The satellite antenna of a drone stands on a 12 mm tube, and this foot joins that tube to the tail plate. The antenna must come off by hand, without tools, and go back facing the same way. The plate is 2 mm thick, with a 6 mm hole at the origin under the tube and a 4.5 mm hole 13 mm behind it for an M4 hexagon bolt, whose head is 7 mm across flats and 2.8 high; a hand nut turns on it from below. The tube has a 3.4 mm cross hole along x, 8 mm above its lower end. The antenna weighs 60 g and sits about 100 mm above the plate, so a 3 g jolt gives roughly 0.2 N m. Four feet a year, outdoors.

Only one nut should have to be turned, so something else must fix the direction. A 5.7 mm spigot under the tube drops into the plate's middle hole, and together with the bolt it sets both place and heading.

The bolt's head lies in a hexagonal pocket, 7.3 mm across flats and 2.8 deep, in the foot's upper face. It can't turn while the hand nut is tightened below. The base is 7 mm thick, which leaves 4.2 mm of nylon under the head.

The tube stands in a socket 15 mm deep with a 12.3 mm bore and a small lead-in. A cross bolt goes through it, on flat seats 15 mm apart. With 0.2 N m the walls of nearly 2 mm have little to do.

Spigot, pocket and socket come out of one print in PA12 powder, socket up, with no second set-up.

The part in CadQuery (millimetres):

```python
"""Mast foot."""

import math

import cadquery as cq

M3_CLEAR = 3.4
M4_CLEAR = 4.5
SLIP = 0.3  # play in a printed socket or slot
FRAME_T = 2
MAST_D = 12
MAST_BOLTS = (8, 68)
MAST_SOCKET_D, MAST_FLATS = 16, 15
FOOT_T = 7
FOOT_H = 22
FOOT_LUG_X = 13
FOOT_SPIGOT_D = 6
FOOT_POCKET = 2.8


def cross_bolt_way():
    """A hole along x through a mast socket, with a spot face at each end."""
    way = cq.Workplane("YZ").circle(M3_CLEAR / 2).extrude(MAST_SOCKET_D / 2, both=True)
    for x in (-MAST_FLATS / 2 - 1, MAST_FLATS / 2):
        way = way.union(cq.Workplane("YZ", origin=(x, 0, 0)).circle(3.4).extrude(1))
    return way


foot = (
    cq.Workplane("XY")
    .circle(MAST_SOCKET_D / 2 + 1.5)
    .extrude(FOOT_T)
    .union(
        cq.Workplane("XY")
        .center(FOOT_LUG_X / 2, 0)
        .slot2D(FOOT_LUG_X + 15, 15)
        .extrude(FOOT_T)
    )
    .union(cq.Workplane("XY").circle(MAST_SOCKET_D / 2).extrude(FOOT_H))
    .union(cq.Workplane("XY").circle((FOOT_SPIGOT_D - SLIP) / 2).extrude(-FRAME_T))
    .cut(cross_bolt_way().translate((0, 0, FOOT_T + MAST_BOLTS[0])))
    .cut(
        cq.Workplane("XY", origin=(0, 0, FOOT_T))
        .circle((MAST_D + SLIP) / 2)
        .extrude(FOOT_H)
    )
    .cut(
        cq.Workplane(
            obj=cq.Solid.makeCone(
                MAST_D / 2, MAST_D / 2 + 0.6, 0.6, pnt=cq.Vector(0, 0, FOOT_H - 0.6)
            )
        )
    )
    .cut(
        cq.Workplane("XY", origin=(FOOT_LUG_X, 0, FOOT_T))
        .polygon(6, 2 * 3.65 / math.cos(math.pi / 6))  # keeps the M4 bolt from turning
        .extrude(-FOOT_POCKET)
    )
    .cut(
        cq.Workplane("XY", origin=(FOOT_LUG_X, 0, 0))
        .circle(M4_CLEAR / 2)
        .extrude(FOOT_T)
    )
)

result = foot
```
